A sleeved lead 4.5 mm thick runs up a robot's upper arm, and this piece holds it down where it comes onto the arm, before it drops into a slot. The arm is a profile 20 mm thick and 40 wide; the lead lies on a wide face, about 15 mm from its centreline, and each narrow side has a slot along its middle with a mouth 6.2 mm wide between lips 1.6 mm thick. It should go on and come off by hand, leave the profile undrilled and stay put while the arm moves in a dry room; 100 a year are wanted.

The slots in the narrow sides offer something to hook into, so the clip spans the wide face and snaps over both edges. It is one constant outline, 11 mm long, printed flat and solid in ABS. The legs then bend along the layers; printed upright, they would bend across them and split.

The legs are 1.6 mm thick and end in barbs 1.2 mm deep, which catch behind the edge of the slot's mouth with 0.3 mm of play. A ramp on each barb spreads the leg as it is pushed on. Beside the barb each leg is shaped 0.4 mm too narrow for the profile, so it keeps pressing and the clip doesn't slide.

The back is 2 mm thick and rises over the lead, leaving 4.4 mm for its 4.5 while the clip lies on the profile. That light pinch doesn't crush the wires, but it isn't sure: only the legs' friction keeps the back down, and the barbs' play lets it rise 0.3 mm, which leaves 4.7. The lead is then still held down, but can slide lengthwise. For a sure pinch the raised part of the back must come 0.3 mm lower before the clip is made, to leave 4.1 mm, or 4.4 with the barbs hard against the lips.

The model, in OpenSCAD:

```openscad
// Cable clip. Snaps into the side slots, and holds the lead on the profile's face. Its legs are drawn unsprung, and press with 2.7 N.

$fn = 96;

TRUNK_D = 4.5;
PROFILE_T = 20;
PROFILE_W = 40;
SLOT = [[3.1, 0], [3.1, 1.6], [5.5, 1.6], [5.5, 3.4], [2.8, 6.1]];  // half width, depth
CLIP_L = 11;
CLIP_T = 1.6;
CLIP_BACK = 2;
CLIP_BARB = 1.2;
CLIP_PLAY = 0.3;  // play under the lip and at the legs' roots
CLIP_GRIP = 0.4;  // how far each leg is drawn into the profile, beside its barb

t = PROFILE_T / 2;
w = PROFILE_W / 2;
root = w + CLIP_PLAY;
pad = w - CLIP_GRIP;
catch = SLOT[0][0] - CLIP_PLAY;
rise = t + TRUNK_D - 0.1;

leg = [
    [t, root],
    [catch + 1.6, pad],
    [catch, pad],
    [catch, pad - CLIP_BARB],
    [catch - 0.8, pad - CLIP_BARB],
    [-2, root],
    [-2, root + 0.9],
    [catch, pad + CLIP_T],
    [t, root + CLIP_T]
];
far = concat(
    [[t, 7], [rise, 12], [rise, w - 1], [t + 1.5, root]],
    leg,
    [
        [t + 2.4, root + CLIP_T],
        [rise + CLIP_BACK, w + 0.2],
        [rise + CLIP_BACK, 11.2],
        [t + CLIP_BACK, 6.2]
    ]
);
near = concat(
    [[t + CLIP_BACK, 1 - root - CLIP_T], [t + CLIP_BACK - 1, -root - CLIP_T]],
    [for (i = [len(leg) - 1 : -1 : 0]) [leg[i][0], -leg[i][1]]]
);

module clip() {
    linear_extrude(height = CLIP_L)
        polygon(concat(far, near));
}

clip();
```
